All supplies of a robot arm enter through this plate on the rear of its base, over an opening 170 mm wide and 160 high with a foam gasket round it; from the opening's centre, the base has M5 threads at the four corners (±94, ±90) and midway along each side. It carries two heavy-duty sockets (each needs an 84 x 35 mm hole and four M4 screws at 103 x 32 mm, and its plug's hood is 58 mm wide), a battery case 34 x 124 mm with two M4 screws 136 mm apart and a cable outlet, an M12x1 air union and an M6 earth stud. The place is hosed daily to IP67, plugs are pulled by hand, and 1,200 plates are needed a year.

A flat plate with many openings suits the laser, and 5052 aluminium stands up to salt air. At 204 by 196 mm it covers the gasket and all eight screws.

It is 5 mm thick because the fittings screw straight into it: five turns for the M12x1 union and the M6 stud, seven for the M4 screws. The sockets and the battery case need no nuts behind the plate. The threads are cut on a mill after the laser.

All these threads go right through the plate, inside the gasket. The union has its own sealing ring, but along the dry threads of the ten M4 screws and the stud water would creep into the base, which would then miss IP67. So the M4 screws go in with neutral-cure silicone sealant on their threads; the usual anaerobic sealant can crack the battery case's plastic. The stud has a sealing washer under its head instead, which keeps its thread clean for the earth contact.

The two sockets stand upright, 70 mm apart, which leaves 12 mm between their 58 mm hoods. The battery case stands beside them, 16 mm from the nearer hood, so its cells can be changed with both plugs in. Its cable passes through a 20 mm hole behind it.

Air union and earth stud sit low, in the gaps between the taller units. The plate is painted, but its threads stay bare, so that the stud makes contact.

The model, in FreeCAD:

```python
"""Connector panel."""

import FreeCAD as App
import Part
from FreeCAD import Vector

CLEARANCE = {3: 3.4, 4: 4.5, 5: 5.5, 6: 6.6, 8: 9, 10: 11, 12: 13.5, 16: 18}
PANEL_THICK = 5
PANEL = [(-92, -88, 10), (92, -88, 10), (92, 88, 10), (-92, 88, 10)]
PANEL_SCREWS = [(u, v) for u in (-94, 0, 94) for v in (-90, 0, 90) if u or v]
POWER_SOCKET, SIGNAL_SOCKET, BATTERY_AT, AIR_INLET, EARTH_STUD = (-64, 0), (6, 0), (68, 0), (-29, -68), (38, -68)
SOCKET_HOLE = (35, 84)
SOCKET_SCREWS = (32, 103)
BATTERY_SCREWS = 136


def corners(x, y):
    return [(x, y), (-x, y), (-x, -y), (x, -y)]


def on(place, spots):
    return [(place[0] + u, place[1] + v) for u, v in spots]


def round_about(spots, radius):
    return [(u, v, radius) for u, v in spots]


def rounded_block(circles, z, height):
    """The upright block that a band round four circles, at the corners of a rectangle, encloses."""
    radius = circles[0][2]
    x0, x1 = min(c[0] for c in circles) - radius, max(c[0] for c in circles) + radius
    y0, y1 = min(c[1] for c in circles) - radius, max(c[1] for c in circles) + radius
    block = Part.makeBox(x1 - x0, y1 - y0, height, Vector(x0, y0, z))
    upright = [e for e in block.Edges if e.BoundBox.ZLength > height / 2]
    return block.makeFillet(radius, upright)


def through_holes(spots, d):
    return [Part.makeCylinder(d / 2, PANEL_THICK + 2, Vector(u, v, -1)) for u, v in spots]


PANEL_WINDOWS = [round_about(on(at, corners(SOCKET_HOLE[0] / 2 - 3, SOCKET_HOLE[1] / 2 - 3)), 3) for at in (POWER_SOCKET, SIGNAL_SOCKET)]
SOCKET_HOLES = corners(SOCKET_SCREWS[0] / 2, SOCKET_SCREWS[1] / 2)
BATTERY_HOLES = [(0, BATTERY_SCREWS / 2), (0, -BATTERY_SCREWS / 2)]
PANEL_THREADS = [*on(POWER_SOCKET, SOCKET_HOLES), *on(SIGNAL_SOCKET, SOCKET_HOLES), *on(BATTERY_AT, BATTERY_HOLES)]

cuts = [rounded_block(opening, -1, PANEL_THICK + 2) for opening in PANEL_WINDOWS]
cuts += through_holes([BATTERY_AT], 2 * 10)
cuts += through_holes(PANEL_SCREWS, CLEARANCE[5])
# All go right through: the M4 screws are set in silicone sealant, and the earth stud has a sealing washer under its head
cuts += through_holes(PANEL_THREADS, 4)
cuts += through_holes([EARTH_STUD], 6)
cuts += through_holes([AIR_INLET], 12)

plate = rounded_block(PANEL, 0, PANEL_THICK)
result = plate.cut(cuts)
Part.show(result)
```
